- Small arm on a robot's tool plate that holds a suction cup's stem, pointing down.
- Datum: the plate's upright front face, midway between two holes for M4 screws. These are 12 mm apart on a level line, and the screws come from behind, reaching 6.2 mm past the face.
- Stem: M8 × 0.75, upright, 18 mm ahead of the datum. It is held by a nut above and one below, each 10 mm across flats and 2 mm high; its thread is 21 mm long.
- Load: 4 N of suction, and up to 20 N when the cup is pressed onto a part.
- Clean, dry parts; it must not shed paint or rust.
- One per robot: 1,500 a year.

A plain block does this job. At 20 N and 18 mm the root sees 0.36 N m; on a section 22 × 10 mm that is about 1 N/mm². So the sizes come from the screws and nuts, not from the load.

- 10 mm of height puts the two M4 threads at mid-depth with 3 mm of metal above and below. With both nuts it takes 14 of the stem's 21 mm of thread.
- 22 mm of width leaves 3 mm outside each thread and a full seat for the nuts.
- 26 mm of length leaves about 4 mm of metal in front of the stem's hole.
- The hole is a clear 8.2 mm. The two nuts grip the block, so the cup's height can be set.
- The threads are 9 mm deep for 6.2 mm of screw.

It is milled from 6061-T6 bar and anodised, which leaves no paint to chip. A bent sheet bracket would be lighter, but would have no depth for threads in its end.

The model, in OpenSCAD:

```openscad
// Cup arm. The origin is the centre of the robot's wrist; z is up and -x is ahead. The brief's datum lies at (-88, 8, -55).

$fn = 96;

TOOL_BACK = -78;
TOOL_THICK = 10;
TOOL_LOW = -60;
CUP_X = -106;
CUP_Y = 8;
CUP_ARM = [26, 22, 10];
TOOL_FRONT = TOOL_BACK - TOOL_THICK;

PLATE_D = 4;
PLATE_PITCH = 0.7;
PLATE_DEPTH = 9;
STEM_D = 8.2;
eps = 0.6;

// A hole down from z = 0.
module hole(d, depth) {
    translate([0, 0, -depth])
        cylinder(d = d, h = depth + eps);
}

// A blind thread has three pitches of core hole under it.
module tapped_hole(d, pitch, depth) {
    hole(d, depth);
    hole(d - pitch, depth + 3 * pitch);
}

difference() {
    translate([TOOL_FRONT - CUP_ARM[0], CUP_Y - CUP_ARM[1] / 2, TOOL_LOW])
        cube(CUP_ARM);

    // plate
    for (y = [-6, 6])
        translate([TOOL_FRONT, CUP_Y + y, TOOL_LOW + CUP_ARM[2] / 2])
            rotate([0, 90, 0])
                tapped_hole(PLATE_D, PLATE_PITCH, PLATE_DEPTH);

    // stem
    translate([CUP_X, CUP_Y, TOOL_LOW + CUP_ARM[2]])
        hole(STEM_D, CUP_ARM[2] + eps);
}
```
